A frame that grips slabs turns about this spindle. Cups down, everything hangs from it; with the slab upright, it is bent sideways.

Heights are from the underside of the index disc, upward. The disc is 12 mm thick with a 60.3 mm hole, and must become one with the spindle. Below it, a ring of 90 mm bore surrounds the axis and a beam lies 8 mm down.

Two 32008 taper bearings (40 mm bore) sit in a housing above, with the large faces of their inner rings at 15 and 82 mm. A thin steel sealing ring, 0.3 mm, lies against each of those faces. A self-locking KM8 shaft nut, M40 x 1.5 and 9 mm wide, sets the play from above; it needs no tab washer, and so no keyway in the thread.

Worst loads: 5.4 kN hanging, or 1.04 kNm of bending at the lower bearing. The operator turns it by hand. Wet dust; 60 a year.

Dropping the slab is the failure to rule out, so the disc rests on a head and doesn't hang from a weld alone. The head is 75 mm across and 7 thick. It ends 1 mm above the beam and leaves 7.5 mm all round inside the ring for a fillet weld.

Above it, a 60 mm foot centres the disc. A 50 mm collar ends at 14.7 mm, so that with the 0.3 mm sealing ring the lower bearing sits at 15. The seat is 40 mm, and 1.04 kNm over 6280 mm³ bends it at 166 MPa. Quenched and tempered 42CrMo4 yields near 650, which covers shocks and the notch at the collar.

A relief groove, 3 mm wide, comes before the M40 x 1.5 thread, which runs from 81 to 95 mm. The nut can therefore press on the upper bearing and still has full thread. Everything is turned from bar. This steel hardens beside a weld, so the spindle is preheated before it is joined to the disc.

The model, in build123d:

```python
"""Spindle."""

from build123d import *

CARRIAGE_LOW = 205
CARRIAGE_TOP = 272
SPINDLE_BEARING = (40, 68, 19)  # 32008
SHIELD_T = 0.3
DISC_T = 12
FLANGE_T = 8
SPINDLE_FOOT_D = 60
SPINDLE_HEAD_D = 75
SPINDLE_HEAD_T = 7
BEAM = 50
BEAM_Z = 157
BEAM_TOP = BEAM_Z + BEAM / 2
DISC_LOW = BEAM_TOP + FLANGE_T


def outline(*points, datum=(0, 0)):
    """A polygon through (x, y); a third number rounds that corner."""
    spots = [Vector(p[0] - datum[0], p[1] - datum[1]) for p in points]
    with BuildSketch() as sketch:
        with BuildLine():
            Polyline(*spots, close=True)
        make_face()
        for point, spot in zip(points, spots):
            if len(point) > 2:
                fillet(sketch.vertices().sort_by_distance(spot)[0], point[2])
    return sketch.sketch


def turn(*points, mode=Mode.ADD):
    """Revolves the half section (radius, z) about Z."""
    revolve(Plane.XZ * outline(*points), Axis.Z, mode=mode)


SPINDLE_THREAD = (CARRIAGE_TOP - DISC_LOW - 1, CARRIAGE_TOP - DISC_LOW + 13)  # M40 x 1.5 for a KM8 lock nut

head, foot, r, shoulder, (start, tip) = SPINDLE_HEAD_D / 2, SPINDLE_FOOT_D / 2, SPINDLE_BEARING[0] / 2, CARRIAGE_LOW - SHIELD_T - DISC_LOW, SPINDLE_THREAD
with BuildPart() as p:
    turn((0, -SPINDLE_HEAD_T), (head - 1, -SPINDLE_HEAD_T), (head, 1 - SPINDLE_HEAD_T), (head, 0), (foot, 0), (foot, DISC_T), (r + 5, DISC_T + 1), (r + 5, shoulder), (r, shoulder),
         (r, start - 3), (r - 1.2, start - 3), (r - 1.2, start), (r, start), (r, tip - 1.2), (r - 1.2, tip), (0, tip))

result = p.part
```
